Magnetic switches on the side of a 275 mm long actuator body must be clamped wherever the user wants a signal, and this part gives them their track; 6,000 are needed a year. It is held to the flat body by two M2.5 x 6 pan-head screws, 30 mm each side of its middle, with heads 4.5 mm across and 1.7 high, into threads 5.5 mm deep. Each switch has a tab resting 5.5 mm above the body, clamped by an M4 screw into a thin nut 7 mm across flats and 2 mm thick that must not turn, and the switch's case begins 6 mm from the track's middle line.

The switches need the same section all along, so this is an extruded channel in 6063-T6, sawn to 273 mm, just short of the body, then drilled and anodised.

The tab sets the height at 5.5 mm. A width of 10 mm leaves 1 mm to the switch's case. Inside, the channel is 7.3 mm wide, so a nut of 7 mm across flats slides but can't turn. Two lips, 1.2 mm thick, hold it down on either side of a 4.7 mm slot.

That slot also lets the 4.5 mm heads of the fixing screws drop in from above, onto a 1.5 mm floor with 2.9 mm holes. The screws then reach 4.5 mm into the body.

The price is that a nut can't pass a screw head. Nuts go in from each end, and one for the 60 mm between the two screws would have to be slid in before them.

CAD program (CadQuery, mm):

```python
"""Rail."""

import cadquery as cq

RAIL_SCREW_PITCH = 60
RAIL_LENGTH, RAIL_WIDTH, RAIL_HEIGHT = 273, 10, 5.5
RAIL_FLOOR, RAIL_LIP, RAIL_SLOT, RAIL_ROOM = 1.5, 1.2, 4.7, 7.3  # the room holds a thin M4 nut against turning
RAIL_CORNER = 0.4
RAIL_HOLE = 2.9

CENTERED = (True, True, False)

floor = cq.Workplane("XY", origin=(0, 0, RAIL_FLOOR))
room = floor.box(RAIL_LENGTH, RAIL_ROOM, RAIL_HEIGHT - RAIL_FLOOR - RAIL_LIP, centered=CENTERED)
slot = floor.box(RAIL_LENGTH, RAIL_SLOT, RAIL_HEIGHT, centered=CENTERED)

result = (
    cq.Workplane("XY")
    .box(RAIL_LENGTH, RAIL_WIDTH, RAIL_HEIGHT, centered=CENTERED)
    .cut(room)
    .cut(slot)
    .edges("|X")
    .edges("<Z or >Z")
    .fillet(RAIL_CORNER)
    .faces("<Z")
    .workplane(origin=(0, 0, 0))
    .rarray(RAIL_SCREW_PITCH, 1, 2, 1)
    .hole(RAIL_HOLE)
)
```
